This small part turns a push into spin, one way only. Zero is the seat in the rotor beneath it.

A greased acetal blade passes through on the axis: 14 x 4 mm with round ends, twisted left-handed with a 36 mm lead. It moves down 16 mm without turning, then back up. Its point, about 3.5 x 1 mm, must find its own way in from above at assembly.

The seat has 16 ramp teeth, 1.2 mm high, from 9.8 to 13 mm radius, with steep faces that look anticlockwise from above. On the down stroke you drive them. On the up stroke you must come clear and idle against a narrow ring at +6.1 mm. There is free room to 14 mm radius above the seat, and a well of 9.3 mm radius below it that narrows slightly.

Worst drive is a slap of 350 N on the blade with the rotor held, about 2 N m. Quantity: 200,000 yearly.

The part has to float, so its height is set by the room above the seat. The plate is 3 mm thick on teeth 1.2 mm high. It can rise 1.9 mm before it meets the ring, which clears the teeth by 0.7 mm.

Sixteen matching ramps hang under the plate. At 2 N m they carry about 175 N between them at 11.4 mm radius. A hollow stem, 8 mm down the well with 0.25 mm of play, keeps the nut upright in the well.

Only the plate has the twisted slot. It is 4.5 mm wide for the 4 mm blade. Over 3 mm of height the twist is 30 degrees, so each flank can be seen from above or from below. Fingers on the two halves of a plain mould can then form it, with no unscrewing core. A shallow funnel, 7.6 mm across, catches the blade's point.

Nylon 6 is tough in the teeth and runs well on acetal.

CAD program (FreeCAD, mm):

```python
"""Clutch nut. Floats on the spindle: a push seats its teeth, the return lifts them clear"""

import FreeCAD as App
import Part
from FreeCAD import Vector

WALL = 2
PLAY = 0.25  # a side, in running fits
STROKE = 16
PIN_D = 5
PIN_L = 20
PIN_IN = 12
BASE_H = 38
HUB_H = 36
DOME_H = 78
PAD_H = 1
BLADE_W = 14
BLADE_T = 4
LEAD = 36
TANG_L = 14
SEAT_H = 26
WELL_R = 9.3
PIVOT_H = 1
NUT_R = 13.4
NUT_T = 3
NUT_STEM = 8
FUNNEL_R, FUNNEL_H = 3.8, 1.5  # leads the point into the nut's slot
TEETH, TOOTH_H, TOOTH_L, TOOTH_AT, TOOTH_W = 16, 1.2, 2.4, 9.8, 3.2
TOOTH_PLAY = 3  # degrees before the teeth meet, as the nut lies at rest
NECK_IN = 11  # at rest the neck reaches so far into the dome, for a long guide
SPRING_L = 45
DOME_Z = BASE_H + WALL
PIN_Z = HUB_H - PIN_IN
THRUST_Z = PIN_Z + PIN_L + PIN_D / 2
ROTOR_Z = THRUST_Z + PIN_D / 2 - PIVOT_H
NUT_Z = ROTOR_Z + SEAT_H
NECK_Z = DOME_Z + DOME_H + PAD_H - NECK_IN
CUP_Z = NECK_Z - STROKE
SPINDLE_Z = CUP_Z + SPRING_L - TANG_L

ORIGIN, X_AXIS, Z_AXIS = Vector(0, 0, 0), Vector(1, 0, 0), Vector(0, 0, 1)


def polygon(points):
    return Part.makePolygon(points + points[:1])


def ramp_teeth():
    """A ring of ramps on z = 0, with their steep faces looking anticlockwise"""
    profile = [(-TOOTH_L, 0), (0, 0), (0, TOOTH_H), (-0.7, TOOTH_H)]
    tooth = Part.Face(polygon([Vector(TOOTH_AT, y, z) for y, z in profile])).extrude(Vector(TOOTH_W, 0, 0))
    return Part.Compound([tooth.rotated(ORIGIN, Z_AXIS, 360 * i / TEETH) for i in range(TEETH)])


def twisted(width, thickness, top, length):
    """A rectangle twisted down from a height as the spindle is; it lies along X at the spindle's shoulder."""
    x, y, z = width / 2, thickness / 2, top - length
    profile = polygon([Vector(-x, -y, z), Vector(x, -y, z), Vector(x, y, z), Vector(-x, y, z)])
    profile = profile.rotated(ORIGIN, Z_AXIS, 360 * (length - top) / LEAD)
    spine = Part.Wire(Part.makeLine(Vector(0, 0, z), Vector(0, 0, top)))
    helix = Part.makeHelix(LEAD, length, x, 0, True).translated(Vector(0, 0, z))  # left-handed
    sweep = Part.BRepOffsetAPI.MakePipeShell(spine)
    sweep.setAuxiliarySpine(Part.Wire(helix.Edges), False, 0)
    sweep.add(profile)
    sweep.build()
    sweep.makeSolid()
    return sweep.shape()


def funnel():
    return Part.makeCone(BLADE_T / 2, FUNNEL_R, FUNNEL_H, Vector(0, 0, TOOTH_H + NUT_T - FUNNEL_H))


top, bore, stem = TOOTH_H + NUT_T, BLADE_W / 2 + PLAY, WELL_R - PLAY
slot = (
    twisted(BLADE_W + WALL, BLADE_T + 2 * PLAY, NUT_Z + top + 1 - SPINDLE_Z, NUT_T + 2)
    .translated(Vector(0, 0, SPINDLE_Z - NUT_Z))
    .common(Part.makeCylinder(bore, top))
)
teeth = (
    ramp_teeth()
    .rotated(ORIGIN, Z_AXIS, -TOOTH_PLAY)
    .rotated(ORIGIN, X_AXIS, 180)
    .translated(Vector(0, 0, TOOTH_H))
)
profile = [
    (0, TOOTH_H), (bore + 0.1, TOOTH_H), (bore + 0.2, -NUT_STEM), (stem - 0.1, -NUT_STEM), (stem, TOOTH_H),
    (NUT_R, TOOTH_H), (NUT_R, top), (0, top),
]
nut = (
    Part.Face(polygon([Vector(x, 0, z) for x, z in profile]))
    .revolve(ORIGIN, Z_AXIS, 360)
    .fuse(teeth.Solids)
    .cut(slot)
    .cut(funnel())
    .removeSplitter()
)

result = nut
Part.show(result)
```
